- Closes a belt drive in the side of a robot's forearm. There is one on each side, and one design should fit both; 600 a year.
- Datum: centre of the joint, on top of a 1 mm seal; x toward the elbow; mm.
- Seat: flat oval, 448 × 104 with round ends.
- M4 threads at x -142, -81, 3, 87 and 171, y ±47, and at (±219, 0).
- Pulleys up to Ø49 with belt turn inside, at x -172 and 28 on one side, and at -172 and 110.5 on the other. Their screws reach 14.2 above the joint.
- It may stand at most 25 above the joint, as the forearm enters machines.
- Oil mist, IP54, knocks from workpieces.

A long shallow dome that must take knocks suits a casting. Milling it from plate would turn most of the metal into chips, and at 600 a year one sand pattern serves both sides, because the screw pattern is symmetrical across the oval.

The cover is 20 mm high with a 4 mm roof. That leaves 16 mm inside, 1.8 mm above the highest pulley screw. The sides slope and the top edge is well rounded, so the pattern draws and a workpiece slides off.

The joint face is milled flat and is about 10 mm wide. Twelve M4 screws press the seal along it. Their seats are cut down to 3 mm above the joint, as slots 8 mm wide whose round inner ends leave about 2 mm of the dome's wall beside each head. Toward the rim, spot faces of Ø8 would leave only a lip, 0.7 mm thick at its foot and sharp on top, which a workpiece would chip. So each slot is milled right out through the rim. The holes are drilled in a jig.

The part in build123d (millimetres):

```python
"""Forearm cover."""

import math
from collections import namedtuple
from functools import cache
from build123d import *

FOREARM = 760
FLOOR = Location()  # the part's origin: the centre of the joint
STOCK = 2
PITCH = {3: 0.5, 4: 0.7, 5: 0.8, 6: 1, 8: 1.25, 10: 1.5, 12: 1.75, 16: 2, 32: 1.5}
CLEARANCE = {3: 3.4, 4: 4.5, 5: 5.5, 6: 6.6, 8: 9, 10: 11, 16: 18}
OVAL_R = 52
OVAL_REAR = -416
OVAL_X, OVAL_LENGTH = (OVAL_REAR - FOREARM) / 2, FOREARM + OVAL_REAR + 2 * OVAL_R
COVER_HEIGHT, COVER_FLANGE, COVER_WALL, COVER_SCREW_R, COVER_SCREW_XS = 20, 6, 4, 47, (-730, -669, -585, -501, -417)
Holes = namedtuple("Holes", "places d depth kind fine mouth", defaults=[None, None])


def spots(place, points):
    return [place * Pos(x, y) for x, y in points]


def pitch(holes):
    return holes.fine or PITCH[holes.d]


def pilot(holes):
    """Diameter and depth of the hole that is drilled first."""
    if holes.kind.startswith("tapped"):
        return math.ceil(10 * (holes.d - pitch(holes)) - 0.5) / 10, holes.depth + 2 * pitch(holes)
    return (holes.d - 0.2, holes.depth + 0.5) if holes.kind == "reamed" else (holes.d, holes.depth)


COVER_POINTS = [(x - OVAL_X, side * COVER_SCREW_R) for x in COVER_SCREW_XS for side in (1, -1)]
COVER_POINTS += [(side * (OVAL_LENGTH / 2 - OVAL_R + COVER_SCREW_R), 0) for side in (1, -1)]


def rounded(*points):
    """A face through corners (x, y) or (x, y, radius)."""
    turns = []
    for before, corner, after in zip(points[-1:] + points[:-1], points, points[1:] + points[:1]):
        at, radius = Vector(*corner[:2]), corner[2] if len(corner) > 2 else 0
        back, on = (Vector(*before[:2]) - at).normalized(), (Vector(*after[:2]) - at).normalized()
        half = math.radians(back.get_angle(on)) / 2
        turns.append((at + back * (radius / math.tan(half)), at + (back + on).normalized() * (radius / math.sin(half) - radius), at + on * (radius / math.tan(half))))
    return closed(turns)


def closed(turns):
    """A face bounded by arcs (start, middle, end) and the straights between them."""
    edges = []
    for (start, middle, end), following in zip(turns, turns[1:] + turns[:1]):
        if (end - start).length > 1e-6:
            edges.append(Edge.make_three_point_arc(start, middle, end))
        if (following[0] - end).length > 1e-6:
            edges.append(Edge.make_line(end, following[0]))
    face = Face(Wire(edges))
    return face if face.normal_at().Z > 0 else -face


def oblong(width, height, radius=0, x=0, y=0):
    return rounded(*[(x + i * width / 2, y + j * height / 2, radius) for i, j in ((1, 1), (-1, 1), (-1, -1), (1, -1))])


def pad(sketch, start, end, place=FLOOR, draft=0, edge=0, mode=Mode.ADD):
    """Extrudes the sketch along z of the place from start to end; it narrows by the draft, and its far edge is rounded."""
    with BuildPart() as feature:
        extrude(sketch, abs(end - start), taper=draft)
        if edge:
            fillet(feature.faces().sort_by(Axis.Z)[-1].edges(), edge)
    add(place * Pos(0, 0, start) * (feature.part if end > start else feature.part.mirror(Plane.XY)), mode=mode)


def cut(sketch, start, end, place=FLOOR, draft=0, edge=0):
    pad(sketch, start, end, place, draft, edge, Mode.SUBTRACT)


def revolved(points, place=FLOOR, mode=Mode.ADD):
    """Revolves a half section of corners (diameter, z) or (diameter, z, radius) about z of the place."""
    with BuildPart() as feature:
        revolve(Plane.XZ * rounded(*[(p[0] / 2, *p[1:]) for p in points]), Axis.Z)
    add(place * feature.part, mode=mode)


def drilled(*patterns):
    drills = []
    for holes in patterns:
        core, depth = (holes.d, holes.depth) if holes.kind == "tapped through" else pilot(holes)
        core = holes.d if holes.kind == "reamed" else core
        neck = [(holes.d, -holes.depth), (core, -holes.depth)] if core < holes.d else []
        with BuildPart() as drill:
            revolved([(0, 0.1), (holes.d, 0.1), *neck, (core, -depth), (0, -depth - 0.3 * core)])
            if holes.mouth:
                revolved([(0, 3), (holes.mouth + 6, 3), (0, -holes.mouth / 2)])
        drills += [place * drill.part for place in holes.places]
    add(drills, mode=Mode.SUBTRACT)


def oval(radius):
    return oblong(OVAL_LENGTH - 2 * (OVAL_R - radius), 2 * radius, radius)


COVER_HOLES = [Holes(spots(Pos(0, 0, COVER_FLANGE - 3), COVER_POINTS), CLEARANCE[4], COVER_FLANGE, "plain")]
COVER_SLOT = 8  # width of the screws' seats, which run out through the rim


@cache
def cover_casting():
    with BuildPart() as cover:
        pad(oval(OVAL_R), -STOCK, COVER_FLANGE, draft=3, edge=2.5)
        pad(oval(COVER_SCREW_R - 2), COVER_FLANGE - 1, COVER_HEIGHT, draft=8, edge=13)
        cut(oval(COVER_SCREW_R - 2 - COVER_WALL + 0.5), -STOCK, COVER_HEIGHT - COVER_WALL, draft=6, edge=9)
    return cover.part


with BuildPart() as cover:
    add(cover_casting())
    cut(oblong(OVAL_LENGTH + 10, 2 * OVAL_R + 10), 0, -5)
    for place, (x, y) in zip(COVER_HOLES[0].places, COVER_POINTS):
        outward = Rot(0, 0, math.degrees(math.atan2(y, 0 if y else x)))  # square to the rim
        cut(oblong(2 * COVER_SLOT, COVER_SLOT, COVER_SLOT / 2, COVER_SLOT / 2), 0, COVER_HEIGHT, place * outward)
    drilled(*COVER_HOLES)

result = cover.part
```
